Outer half of a toy robot's left thigh.
- Datum: the hip axis at the split between the thigh's halves; distances run outward, down, and forward or back. The knee axis is 51.5 mm down.
- Hip: a 5 mm steel pin ends 6.6 mm out, with an 8 mm washer screwed on its end. The thigh swings 12° each way. A 70 N outward pull on the leg lands on the washer.
- Knee: the shin's ear, 18.6 mm across, starts 14.3 mm out. Its 4.6 mm pivot boss tapers to 4.9.
- Inner half: a screw boss with a 4 mm spigot, 7 forward and 32.5 down.
- A cover pad lies on a plane 8.7 mm out at the hip, plus 0.16 mm per mm down. Its 2.25 mm pegs sit 3 back and 9 down, and 1 back and 30 down. Its 5.5 mm stem, 3.1 forward and 17 down, reaches the split.
- A loose 3 mm shaft, 13 mm behind the hip, ends 0.5 mm short of the split and must stay in.
- 100,000 a year.

This half carries two bearings and a cover, all facing across the split, so one pull of an injection mould forms them. The shell is ABS with 1.6 mm walls.

At the hip a boss bears on the pin with a bore that tapers from 5.3 mm, 1 mm outside the split, to 5.2 mm. An 8.3 mm recess, its floor 6.45 mm out, takes the washer and leaves the thigh 0.15 mm of play. A 70 N pull spreads over 29 mm² of floor, or 2.4 MPa.

At the knee a 17.4 mm hub ends 14.05 mm out, 0.25 mm short of the shin's ear, and turns on the pivot boss.

The pad's flat takes its pegs in 2.4 mm holes and its stem in a clearance hole. The screw that joins the halves sits in a well in this flat, so the pad hides it. Two level ribs behind the hip face the loose shaft's end and stop it creeping out, which saves a clip. A solid block there would be 3.5 mm thick with the wall, over twice the 1.6 mm shell, and the thigh's rear face would be likely to sink. The ribs are 1 mm thick and 2.2 mm apart, so the 3 mm shaft can't slip between them. As the thigh swings, the shaft's end moves 2.7 mm up and down across it. Above the ribs the thigh's wall slopes in and stops the shaft itself, so a third rib would be lost in the wall.

The part in CadQuery (millimetres):

```python
"""Left thigh outer. The origin lies at the split, 142 mm below the hip axis; x runs outward, y back and z up.
The x values among the constants count from the robot's middle, 28 mm inside the split."""

import math
import cadquery as cq

Z = cq.Vector(0, 0, 1)
WALL = 1.6
DRAFT = math.tan(math.radians(0.7))  # bosses, ribs and holes
END_DRAFT = math.tan(math.radians(1))  # flat ends of a shell
CROWN = math.tan(math.radians(4))  # both halves of a shell lean in from their seam
FAR = 36  # deeper than any shell
PLAY = 0.25  # moulded running fits, on the diameter
BOSS_D = 4.6
SPIGOT_D, SPIGOT_H = 4, 1
WELL_D, WELL_BOSS_D, WELL_FLOOR, CLEAR_D = 4.9, 7.2, 2.4, 2.6
PEG_D = 2.4
PEG_H = 3.5
HIP_Z = 142
KNEE_Z = 90.5
THIGH_X = 28
HIP_PIN_D = 5
HIP_PIN_X = 34.6
HIP_WASHER = (2.7, 8, 0.8)
HIP_FLOAT = 0.15
LINK_Y = 13  # the loose shaft lies this far behind the hip
PAD_SLOPE, PAD_X = 0.16, 36.7  # the flat under the pad leans outward from this x at the hip
THIGH = [(KNEE_Z, -17.5, 4.5, 43.2, 12.9, 4, 5, 2.5, 2.5), (92, -19.3, 5.3, 44.2, 12, 4.5, 5.5, 2.5, 2.5), (100, -21, 8.5, None, 11.5, 5.5, 6, 2.5, 3), (110, -21.3, 12, None, 11.3, 5.5, 6, 2.8, 3.5), (122, -20, 14.3, None, 12.7, 5.3, 5.5, 3.2, 3.5),
         (134, -17.5, 16, None, 15.3, 4.5, 4.5, 3.5, 3.5), (143, -14, 15.8, None, 17.3, 3.3, 3.5, 3.5, 3.5), (147.3, -9.7, 11.5, 35.5, 18, 3, 3, 3, 3), (149.6, -5, 5, 33, 18.5, 2.5, 2.5, 2.5, 2.5)]
THIGH_CREASES = [THIGH[k][0] for k in (1, 2, 6)]
HIP_POCKET_X = 19.2  # the thigh is hollowed round the pelvis
THIGH_SCREW, PAD_PEGS = (-7, 109.5), [(3, 133), (1, 112)]  # under the pad
PAD_SCREW, PAD_STEM_D = (-3.1, 125), 5.5  # from behind the pelvis, through both halves into the pad
KNEE_HUB_D = 17.4
KNEE_EAR_D = 18.6
KNEE_X = (13.9, 42.3)


def curve(points, edge):
    """A curve that rounds the corners of a polygon: fully, or within about edge of each corner on the longer sides."""
    poles = [points[0]]
    for a, b, tight in zip(points, points[1:], edge):
        step = (b - a).normalized() * min(2 * tight, (b - a).Length / 3)
        poles += [a + step, b - step, b] if tight else [b]
    # parabolas that touch the sides between the poles at their middles
    middle = list(zip(poles[1:-2], poles[2:-1]))
    knots = [poles[0], *((a + b) / 2 for a, b in middle), poles[-1]]
    tangents = [(poles[1] - poles[0]) * 2, *(b - a for a, b in middle), (poles[-1] - poles[-2]) * 2]
    return cq.Edge.makeSpline(knots, tangents=tangents, parameters=[float(k) for k in range(len(knots))], scale=False)


def moved_in(points, gaps):
    """An anticlockwise open polygon with each side moved inward by its gap."""
    sides = [(b - a).normalized() for a, b in zip(points, points[1:])]
    out = []
    for k, point in enumerate(points):
        i, j = max(k - 1, 0), min(k, len(sides) - 1)
        m, n = Z.cross(sides[i]), Z.cross(sides[j])
        if abs(m.cross(n).z) < 0.3:
            out.append(point + (m + n) * ((gaps[i] + gaps[j]) / 2 / (1 + m.dot(n))))
        else:
            out.append(point + (m * (gaps[i] - m.dot(n) * gaps[j]) + n * (gaps[j] - m.dot(n) * gaps[i])) / (1 - m.dot(n) ** 2))
    return out


def arch(low, top, high, low_u, low_h, top_u, top_h, bulge=0.1):
    """Half a section, from top to low along the seam and high above it. Each corner is cut u wide and h high; bulge 0 leaves the cut flat, 0.3 rounds it."""
    corners = []
    for end, u, h, inward in ((top, top_u, top_h, -1), (low, low_u, low_h, 1)):
        h = min(h, 0.8 * high)
        side = cq.Vector(end + inward * CROWN * (high - h), high - h)
        face = cq.Vector(end + inward * (CROWN * (high - h) + u), high)
        middle = (side + face) / 2
        corners.append([cq.Vector(end, 0), side, middle + (cq.Vector(side.x, high) - middle) * bulge, face])
    return corners[0] + corners[1][::-1]


def inside(sections, wall):
    """The sections of the room that leaves an even wall within the given ones."""
    def at(z):
        (z0, lower), (z1, upper) = next((pair for pair in zip(sections, sections[1:]) if z <= pair[1][0]), sections[-2:])
        return [a + (b - a) * ((z - z0) / (z1 - z0)) for a, b in zip(lower, upper)]

    def stands_out(z, other):
        here, there = at(z), at(other)
        return [(c + d - a - b).dot((b - a).normalized().cross(Z)) / 2 for a, b, c, d in zip(here, here[1:], there, there[1:])]

    levels = [sections[0][0] + wall]
    for z, _ in sections[1:-1]:
        slopes = [(math.atan(-below / 0.1), math.atan(above / 0.1)) for below, above in zip(stands_out(z, z - 0.1), stands_out(z, z + 0.1))]
        z += max((wall * math.sin((a + b) / 2) / math.cos((a - b) / 2) for a, b in slopes), key=abs)
        if levels[-1] + 0.9 < z < sections[-1][0] - wall - 0.9:
            levels.append(z)
    out = []
    for z in [*levels, sections[-1][0] - wall]:
        around = [[wall * math.cos(turn) - d for d in stands_out(z, z + wall * math.sin(turn))] for turn in map(math.radians, range(-75, 76, 15))]
        out.append((z, moved_in(at(z), [max(gaps) for gaps in zip(*around)])))
    return out


def hull(sections, creases=(), wall=0, edge=2):
    """Half a body, lofted upward through (z, arch) sections, with a crease at the listed heights; with wall, the room in it. It runs a little past its seam."""
    sections = inside(sections, wall) if wall else sections
    past, wires = 2 if wall else 1, []
    for k, (z, points) in enumerate(sections):
        first, last = (a + (a - b) * ((a.y + past) / (b.y - a.y)) for a, b in (points[:2], points[:-3:-1]))
        lean = END_DRAFT * ((k == 0) - (k == len(sections) - 1))
        poles = [cq.Vector(p.y, p.x, z + lean * p.y) for p in (first, *points[1:-1], last)]
        wires.append(cq.Wire.assembleEdges([curve(poles, [edge, 0, 0, edge, 0, 0, edge]), cq.Edge.makeLine(poles[-1], poles[0])]))
    cuts = [0, *(k for k, (z, _) in enumerate(sections[:-1]) if k and (wall or z in creases)), len(wires) - 1]
    faces = [cq.Face.makeFromWires(wires[0]), cq.Face.makeFromWires(wires[-1])]
    for a, b in zip(cuts, cuts[1:]):
        faces += list(cq.Solid.makeLoft(wires[a:b + 1], b == a + 1).Faces())[:-2]  # without the ends
    return cq.Workplane(obj=cq.Solid.makeSolid(cq.Shell.makeShell(faces)).fix())


def rod(at, start, end, d, d_end=None):
    """A cylinder or cone along x, from start to end, at the point at = (y, z)."""
    foot, way = cq.Vector(start, *at), cq.Vector(1, 0, 0)
    if d_end:
        return cq.Workplane(obj=cq.Solid.makeCone(d / 2, d_end / 2, end - start, foot, way))
    return cq.Workplane(obj=cq.Solid.makeCylinder(d / 2, end - start, foot, way))


def post(at, x, d, start=0):
    """A boss of diameter d at x, which widens outward by its draft."""
    return rod(at, x + start, x + FAR, d + 2 * DRAFT * start, d + 2 * DRAFT * FAR)


def rib(y0, y1, z0, z1, start=-3):
    """A rib with this outline at the seam, which widens by its draft away from the seam."""
    wide, high = y1 - y0, z1 - z0
    return (
        cq.Workplane("YZ", origin=(start, (y0 + y1) / 2, (z0 + z1) / 2))
        .rect(wide + 2 * DRAFT * start, high + 2 * DRAFT * start)
        .workplane(offset=FAR - start)
        .rect(wide + 2 * DRAFT * FAR, high + 2 * DRAFT * FAR)
        .loft(ruled=True)
    )


def well_boss(at):
    """The boss round a screw's well, with a seat for the spigot and the hole through its floor."""
    return (
        post(at, 0, WELL_BOSS_D, -3)
        .cut(rod(at, -4, SPIGOT_H, SPIGOT_D + 0.15))
        .cut(rod(at, 0, WELL_FLOOR + 1, CLEAR_D))
    )


def pad_face(z):
    """How far the flat under the pad lies from the thigh's seam."""
    return PAD_X - THIGH_X + PAD_SLOPE * (HIP_Z - z)


def thigh_hull(wall=0):
    sections = [(z, arch(front, rear, (outer or THIGH_X + pad_face(z)) - THIGH_X, *corners)) for z, front, rear, outer, _, *corners in THIGH]
    return hull(sections, THIGH_CREASES, wall)


def make_left_thigh_outer():
    hip, knee = (0, HIP_Z), (0, KNEE_Z)
    reach = KNEE_X[1] - THIGH_X - PLAY  # where the knee's ear begins
    flank, head = THIGH_X - HIP_POCKET_X, HIP_PIN_X - THIGH_X - HIP_FLOAT

    skin = (
        thigh_hull()
        .union(rod(knee, -1, reach, KNEE_HUB_D, KNEE_HUB_D - 0.4))
        .cut(post(knee, reach, KNEE_EAR_D + 0.9))
        .cut(post(hip, head, HIP_WASHER[1] + 0.3))
        .cut(post(THIGH_SCREW, WELL_FLOOR, WELL_D))
    )

    hollow = (
        thigh_hull(WALL)
        .cut(post(knee, reach - WALL, KNEE_EAR_D + 0.9 + 2 * WALL))
        .union(rod(knee, -2, reach - WALL, KNEE_HUB_D - 2 * WALL, KNEE_HUB_D - 2 * WALL - 0.4))
        .cut(post(hip, head - WALL, HIP_WASHER[1] + 0.3 + 2 * WALL))
        .cut(post(hip, 1, HIP_PIN_D + 2.6))
        .cut(well_boss(THIGH_SCREW))
    )
    for at in PAD_PEGS:
        hollow = hollow.cut(post(at, pad_face(at[1]) - PEG_H, BOSS_D))
    for low in (-3.7, -0.5):  # two ribs face the end of the link shaft, and keep it in; above them the sloping wall does
        hollow = hollow.cut(rib(LINK_Y - 0.7, FAR, HIP_Z + low, HIP_Z + low + 1))
    hollow = hollow.union(rod(PAD_SCREW, 0, FAR, PAD_STEM_D + 0.3 + PLAY))
    for at in PAD_PEGS:
        face = pad_face(at[1])
        hollow = hollow.union(rod(at, face - PEG_H - 1, face + 1, PEG_D))
    pin_d = HIP_PIN_D + 0.12
    hollow = (
        hollow
        .union(rod(hip, 0, flank + 2, pin_d + 2 * DRAFT * (flank + 1), pin_d - 2 * DRAFT))
        .union(rod(knee, reach - 4, reach + 1, BOSS_D + 0.35 + PLAY))
    )

    # a half shell: its skin less its hollow, cut at the seam
    outer_side = cq.Workplane("YZ", origin=(0, 0, 115)).rect(120, 120).extrude(FAR)
    return skin.cut(hollow).intersect(outer_side)


result = make_left_thigh_outer()
```
